Design the lower half of a drone's removable battery case. Datum: craft's centre, mm aft; z above the floor.
- Cell: 40 × 25 × 8 mm, from 0 aft, with a 2.5 mm board ahead; foam pads, squeezed to 1.44 mm at the ends and 0.72 at the sides.
- Lid: underside z 17.4. Three hooks a side, 4 long, start 5, 18 and 31 aft; faces 13.4 out, 0.55 barbs, catching at z 16.2.
- Connector: 6 wide (8.4 at its flange), 4.2 high, 4 deep, top z 17.4, face 7 ahead.
- Charger: board 17.5 × 11.2 × 0.8 mm lying crosswise, centred 26.2 aft, under the cell; Micro-B socket 7.5 × 2.45 on the right. It gives off 0.9 W; a plug pushes with 35 N.

Outside: at most 29 wide, 46 aft, and 3 clear of the floor. Thumb and finger pull it out. It gets dropped. 200,000 a year.

A dropped case should flex, and its windows must give as the lid's hooks snap in, so I mould it in polypropylene with 0.7 mm walls and rounded lower edges.

The cell's floor is at z 8.7. Across the front a wall, at the tail a step and on each side a flat seat meet the foam pads, so a fall is spread over the cell's ends and not taken by its corners. Jaws before and behind the connector's flange take the push and pull of plugging in. Below the connector they run into the walls before and behind them, and left solid they would make two lumps, about 3 × 3 mm and 4.5 high. At four times the wall these would sink and slow every shot, so each is cored from below, 1.6 × 1.7 mm at the mouth and 4.5 deep, which leaves 0.7 to 0.8 mm all round.

The charger lies in a hollow that reaches down to z 3.6 and doubles as the thumb grip. A 0.9 mm rib behind the board takes the USB plug's push: 35 N, half a millimetre above the floor over some 13 mm of rib, is about 10 MPa. The floor below is closed, because the board lies 0.1 mm over it and would cover any slots: at 40 °C over the room, and 12 W/m²K, the 22 mm² that three of them bare would shed about 0.01 W of the 0.9 W. The grip's skin, some 7 cm², would have to run about 100 °C over the room to shed 0.9 W, and what it can't shed heats the cell above. No shape of the grip cures that, so I ask the charger's designer for 0.3 W at most, with a switching circuit or a third of the current; the 3.5 mm between board and cell leave room for a coil. The grip then stays within some 36 °C of the room. The 0.9 W charger mustn't go into this case.

Six windows catch the hooks under a strip of wall 1.15 mm high. They and the port face sideways, so one straight slide a side forms them all.

CAD program (CadQuery, mm):

```python
"""Battery tub."""

import math
import cadquery as cq

TUB_WALL = 0.7
DRAFT = math.tan(math.radians(0.7))
SEAM_Z = 27.2
BAY_X, BELLY_Z, TAIL_SLANT, LOWER_Y = -7.5, 8, 0.17, 14.3
BOARD_T = 0.8
CELL_L = 40
CELL_W = 25
CELL_X = 0
CELL_HEAD_L = 2.5
PAD_L = 18
END_PAD_T = 2
SIDE_PAD_T = 1
PAD_FITTED, END_SEAT_Z, SIDE_SEAT_Z = 0.72, 14.2, 14.6  # what is left of a pad's thickness, and the tops of the pads' seats
PACK_X = BAY_X + 0.5
PACK_TAIL_X = 46.3
LID_Z = 17.4
CLIP_XS = (5, 18, 31)
CLIP_L = 4
CLIP_H = 2.5
CLIP_Z = 16.2
GRIP_X0, GRIP_X1, GRIP_Y, GRIP_Z, PORT_Y = 19, 33.5, 11.4, 3.6, 13.95  # on the right the grip runs out to the flank, and holds the charging port
CHARGER_X, CHARGER_Z, CHARGER_L, CHARGER_HALF = (GRIP_X0 + GRIP_X1) / 2, GRIP_Z + TUB_WALL + 0.1, 17.5, 5.6
USB_W = 7.5
USB_H = 2.45
USB_Y = 12.85
USB_OVERHANG = 0.65
PLUG_W = 6
PLUG_H = 4.2
PLUG_L = 4
PLUG_FLANGE_W = 8.4
SIDES = (-1, 1)
PACK_SOCKET = cq.Location((PACK_X, 0, 0), (0, 0, 1), 180)


def block(x0, x1, y0, y1, root, tip, draft=DRAFT):
    """A rib or pocket along z: these sizes at the tip, and drafted toward the root."""
    (x0, x1), (y0, y1), grow = sorted((x0, x1)), sorted((y0, y1)), abs(tip - root) * draft
    outline = lambda z, g: cq.Wire.makePolygon([(x0 - g, y0 - g, z), (x1 + g, y0 - g, z), (x1 + g, y1 + g, z), (x0 - g, y1 + g, z)], close=True)
    return cq.Solid.makeLoft([outline(root, grow), outline(tip, 0)], True)


def tail_plan(front_x, z, wall=0.0):
    """The outline of the battery case at height z, with its bowed tail."""
    tail_x = PACK_TAIL_X - (SEAM_Z - z) * TAIL_SLANT - wall
    half_width = LOWER_Y - (SEAM_Z - z) * DRAFT - wall
    return (
        cq.Sketch()
        .segment((tail_x - 1.4, half_width), (front_x, half_width))
        .segment((front_x, half_width), (front_x, -half_width))
        .segment((front_x, -half_width), (tail_x - 1.4, -half_width))
        .arc((tail_x - 1.4, -half_width), (tail_x, 0.0), (tail_x - 1.4, half_width))
        .assemble()
        .vertices(">X")
        .fillet(4 - wall)
        .reset()
        .moved(cq.Location((0, 0, z)))
    )


def grip_plan(z, inset):
    """The outline of the thumb grip at height z."""
    return (
        cq.Sketch()
        .push([(CHARGER_X, (PORT_Y - GRIP_Y) / 2)])
        .rect(GRIP_X1 - GRIP_X0 - 2 * inset, GRIP_Y + PORT_Y - 2 * inset)
        .reset()
        .vertices("<Y")
        .fillet(4 - inset)
        .reset()
        .vertices(">Y")
        .fillet(2 - inset)
        .reset()
        .moved(cq.Location((0, 0, z)))
    )


def plug_pocket(top, reach=0.6):
    """The room for one half of the battery connector, whose face lies at x = 0 and looks to +x."""
    bottom = LID_Z - PLUG_H
    return [block(-PLUG_L - 1, reach, -PLUG_W / 2 - 0.05, PLUG_W / 2 + 0.05, top, bottom), block(-2.25, -1.15, -PLUG_FLANGE_W / 2 - 0.1, PLUG_FLANGE_W / 2 + 0.1, top, bottom)]


def plug_jaws(floor):
    return [block(-3, -0.4, side * (PLUG_W / 2 - 0.8), side * (PLUG_FLANGE_W / 2 + 1), floor, LID_Z - 0.2) for side in SIDES]


def battery_body(wall=0.0):
    """The tub, with the thumb grip under the cell and a step in its tail wall that seats the cell's rear pad; with a wall, the room inside."""
    top, edge_r = LID_Z + wall, 2.4
    body = (
        cq.Workplane()
        .placeSketch(tail_plan(PACK_X + 0.15 + wall, BELLY_Z + wall, wall), tail_plan(PACK_X + wall, top, wall))
        .loft()
        .faces("<Z")
        .edges("not <X")
        .fillet(edge_r - wall)
    )
    seat_x, half = CELL_X + CELL_L + END_PAD_T * PAD_FITTED + TUB_WALL - wall, PAD_L / 2 - 0.4 + wall
    body = body.cut(block(seat_x, PACK_TAIL_X, -half, half, BELLY_Z - 1, END_SEAT_Z - TUB_WALL + wall))
    grip_top, grip_bottom = BELLY_Z + edge_r, GRIP_Z + wall
    taper = (grip_top - grip_bottom) * math.tan(math.radians(2))
    grip = (
        cq.Workplane()
        .placeSketch(grip_plan(grip_bottom, wall + taper), grip_plan(grip_top, wall))
        .loft()
        .faces("<Z")
        .edges()
        .fillet(1.3 - wall)
    )
    return body.union(grip)


def socket_pocket():
    return [shape.moved(PACK_SOCKET) for shape in plug_pocket(LID_Z + 1)]


def tub_windows(side, reach=LOWER_Y + 1):
    """The windows for the lid's hooks, and on the right the charging port."""
    windows = [block(x - 0.15, x + CLIP_L + 0.15, side * (CELL_W / 2), side * reach, LID_Z - CLIP_H + 0.1, CLIP_Z + 0.05, 0) for x in CLIP_XS]
    if side > 0:
        port = block(CHARGER_X - USB_W / 2, CHARGER_X + USB_W / 2, USB_Y, reach, CHARGER_Z + BOARD_T, CHARGER_Z + BOARD_T + USB_H, 0)
        windows.append(cq.Workplane(obj=port).edges("|Y").fillet(0.5).val())
    return windows


tub = battery_body().cut(battery_body(TUB_WALL))

# jaws for the socket, a full-width wall and two flats for the cell's pads, and ribs round the charge board, one of which takes the push of the plug
front, back, middle = CELL_X - CELL_HEAD_L - END_PAD_T * PAD_FITTED, USB_Y - USB_OVERHANG - CHARGER_L - 0.05, CELL_X + CELL_L / 2
ribs = cq.Workplane(obj=block(front - TUB_WALL, front, -15, 15, BELLY_Z, LID_Z - PLUG_H))
for jaw in plug_jaws(BELLY_Z):
    ribs = ribs.union(jaw.moved(PACK_SOCKET))
ribs = ribs.union(block(GRIP_X0, GRIP_X1, back - 0.9, back, CHARGER_Z - 0.2, CHARGER_Z + BOARD_T + 0.4, 0))
for side in SIDES:
    ribs = ribs.union(block(middle - PAD_L / 2, middle + PAD_L / 2, side * (CELL_W / 2 + SIDE_PAD_T * PAD_FITTED), side * 15, BELLY_Z, SIDE_SEAT_Z))
    for y in (back + 3, USB_Y - 3):
        for reach, z in ((0, CHARGER_Z), (CHARGER_HALF + 0.05, CHARGER_Z + BOARD_T)):
            ribs = ribs.union(block(CHARGER_X + side * reach, CHARGER_X + side * 8, y, y + TUB_WALL, CHARGER_Z - 0.2, z, 0))
tub = tub.union(ribs.intersect(battery_body(TUB_WALL / 2)))

for pocket in socket_pocket() + tub_windows(-1) + tub_windows(1):
    tub = tub.cut(pocket)

# cores from below, which leave an even wall where the jaws run into the walls before and behind them
for side in SIDES:
    tub = tub.cut(block(PACK_X + 0.2 + TUB_WALL, front - TUB_WALL, side * (PLUG_W / 2 - 0.8 + TUB_WALL), side * (PLUG_FLANGE_W / 2 + 1 - TUB_WALL), BELLY_Z - 1, LID_Z - PLUG_H - TUB_WALL))

result = tub
```
